A hand-squeezed lever sets a mitre saw's arm at fixed angles. Datum: its 4 mm pivot pin, which sits in two lugs 14 mm apart that reach 5 mm below it. Inward is toward the table.

- 50.5 mm inward, 29 mm up: underside of a notched rim. Notches are 6.5 mm wide at the mouth, 3 mm at the roof, 4 mm deep. On the way up is a window 6.75 mm wide, 11 mm long, from 24 to 27 mm up.
- 34 mm outward: a spring, 8.2 mm inside, pushes down with 58 N from a seat 24 mm up; fitted length 27 mm.
- Thumb rest: 42 mm to the right, 81 to 115 mm outward, underside 6 mm up. It ends the squeeze.
- A 30 mm knob on the centre line, 100 to 119 mm outward, 10 mm up, must stay clear.

Release with under 40 N; survive 100 N. Make 20,000 a year.

Tooth, post, spring spigot and an offset pad in one piece suit a zinc die casting, parted at the underside.

The lever is 6 mm thick with its top 3 mm below the pin, where the spring needs it. It is 14 mm wide between the lugs, with two flanges up to the pin, and 20 mm wide under the spring. From there it cranks to a pad 42 mm to the right, clear of the knob.

The tooth enters 3.1 mm. Its flanks match the notch at 24°, so it centres without wedging. The pad rises 9 mm to the thumb rest, which drops the tooth about 1 mm clear. At the pad's middle, 99 mm out, the spring needs 58 × 34 / 99 = 20 N at first.

The cranked strip is weakest, about 14 mm wide: 100 N × 70 mm over 14 × 6² / 6 gives about 83 MPa. The 4.1 mm hole lets it rock freely.

The model, in FreeCAD:

```python
"""Latch lever. The origin is on the pivot of the saw's arm, level with the table top; the lever's pin lies at y = -160, z = -57. +Y is inward, +X right, +Z up."""

import math
import FreeCAD as App
import Part
from FreeCAD import Vector

WALL, DRAFT, CORE_DRAFT = 3, 1.5, 2
APRON_Z = -28
RIM_R = 112
NOTCH = (6.5, 3, 4)
SPRING_BAY = (-172, -216)
LEVER_Z, LEVER_T, LEVER_W, LEVER_CRANK = -60, 6, 14, -202
PAD_X, PAD_W, PAD_END = 42, 20, -274
LEVER_TAPER = (-180, -168)  # under the spring the lever is as wide as its pad; it narrows where the flanges take over
PIN_Y = -160
PIN_Z = -57
LEVER_HOLE = 4.1
FLANGE_T = 3.6
FLANGE_BACK = 24
FLANGE_AHEAD = 45
EYE_R = 5
TOOTH_L = 5
TOOTH_H = 3.1
POST_DRAFT = 0.5
SPRING_Y = sum(SPRING_BAY) / 2
SPIGOT_D = 6.4
SPIGOT_H = 4
SPIGOT_FILLET = 1


def lean(height, angle=DRAFT):
    return height * math.tan(math.radians(angle))


def both_sides(points):
    return [*points, *((-x, y) for x, y in reversed(points))]


def prism(points, direction):
    return Part.Face(Part.makePolygon([*points, points[0]])).extrude(direction)


def rounded_outline(points, radius, inset, z):
    """Wire through counterclockwise points, its corners rounded and then the whole moved inward by inset."""
    corners = [Vector(x, y, z) for x, y in points]
    arcs = []
    for i, corner in enumerate(corners):
        before = (corner - corners[i - 1]).normalize()
        after = (corners(i + 1) if callable(corners) else corners[(i + 1) % len(corners)]) - corner
        after.normalize()
        side = 1 if before.cross(after).z > 0 else -1  # -1 at an inside corner
        trim = radius * math.tan(before.getAngle(after) / 2)
        in_before = Vector(-before.y, before.x, 0)
        in_after = Vector(-after.y, after.x, 0)
        centre = corner - before * trim + in_before * (side * radius)
        reach = inset - side * radius
        middle = (in_before + in_after).normalize()
        arcs.append(Part.Arc(centre + in_before * reach, centre + middle * reach, centre + in_after * reach))
    edges = []
    for i, arc in enumerate(arcs):
        edges.append(Part.LineSegment(arcs[i - 1].EndPoint, arc.StartPoint).toShape())
        edges.append(arc.toShape())
    return Part.Wire(edges)


def lever_casting():
    mouth, roof, depth = NOTCH
    half, wide = LEVER_W / 2, PAD_W / 2
    shank = [(wide, LEVER_CRANK), (wide, LEVER_TAPER[0]), (half, LEVER_TAPER[1])]
    nose = TOOTH_L - RIM_R + 2
    eye = PIN_Z + EYE_R - LEVER_Z

    flange_section = prism(
        [
            Vector(x, -FLANGE_AHEAD - 1, z)
            for x, z in both_sides([(FLANGE_T / 2, 0), (FLANGE_T / 2 - lean(eye), eye)])
        ],
        Vector(0, 2 * (FLANGE_AHEAD + 1), 0),
    )
    flange_side = [(-FLANGE_BACK, 0), (FLANGE_AHEAD, 0), (FLANGE_AHEAD - 1, WALL), (EYE_R, eye), (-EYE_R, eye)]
    flange = prism([Vector(-FLANGE_T / 2, y, z) for y, z in flange_side], Vector(FLANGE_T, 0, 0))
    eye_edges = [e for e in flange.Edges if e.BoundBox.ZMin > eye - 0.1 and e.BoundBox.XLength > 1]
    flange = flange.makeFillet(4, eye_edges).common(flange_section)

    outline = [
        *both_sides([*shank, (half, nose)]),
        (PAD_X - wide, LEVER_CRANK - PAD_X),
        (PAD_X - wide, PAD_END),
        (PAD_X + wide, PAD_END),
        (PAD_X + wide, LEVER_CRANK - PAD_X),
    ]
    bottom = rounded_outline(outline, 4, 0, LEVER_Z - LEVER_T)
    top = rounded_outline(outline, 4, lean(LEVER_T, CORE_DRAFT), LEVER_Z)
    lever = Part.makeLoft([bottom, top], True, True)
    flange_x = (LEVER_W - FLANGE_T - 0.6) / 2
    flanges = [flange.translated(Vector(x, PIN_Y, LEVER_Z)) for x in (-flange_x, flange_x)]

    # post and tooth
    rise = APRON_Z - LEVER_Z
    post_ends = []
    for height in (0, rise + TOOTH_H):
        x = mouth / 2 + lean(rise - height, POST_DRAFT)
        y = TOOTH_L / 2 + lean(rise - height, POST_DRAFT)
        post_ends.append(
            Part.makePolygon(
                [
                    Vector(px, TOOTH_L / 2 - RIM_R + py, LEVER_Z + height)
                    for px, py in [(-x, -y), (x, -y), (x, y), (-x, y), (-x, -y)]
                ]
            )
        )
    post = Part.makeLoft(post_ends, True, True)
    tooth_side = [(mouth / 2, 0), (mouth, 0), (mouth, depth), (roof / 2, depth)]
    for side in (1, -1):
        post = post.cut(
            prism(
                [Vector(side * x, -RIM_R - 1, APRON_Z + z) for x, z in tooth_side],
                Vector(0, TOOTH_L + 2, 0),
            )
        )

    spigot_base = Vector(0, SPRING_Y, LEVER_Z)
    spigot = Part.makeCone(SPIGOT_D / 2, SPIGOT_D / 2 - 0.5, SPIGOT_H, spigot_base)
    lever = lever.multiFuse([*flanges, post, spigot]).removeSplitter()
    root = [
        e for e in lever.Edges
        if isinstance(e.Curve, Part.Circle) and (e.Curve.Center - spigot_base).Length < 0.001
    ]
    return lever.makeFillet(SPIGOT_FILLET, root)


pin_hole = Part.makeCylinder(LEVER_HOLE / 2, LEVER_W, Vector(-LEVER_W / 2, PIN_Y, PIN_Z), Vector(1, 0, 0))

result = lever_casting().cut(pin_hole)
Part.show(result)
```
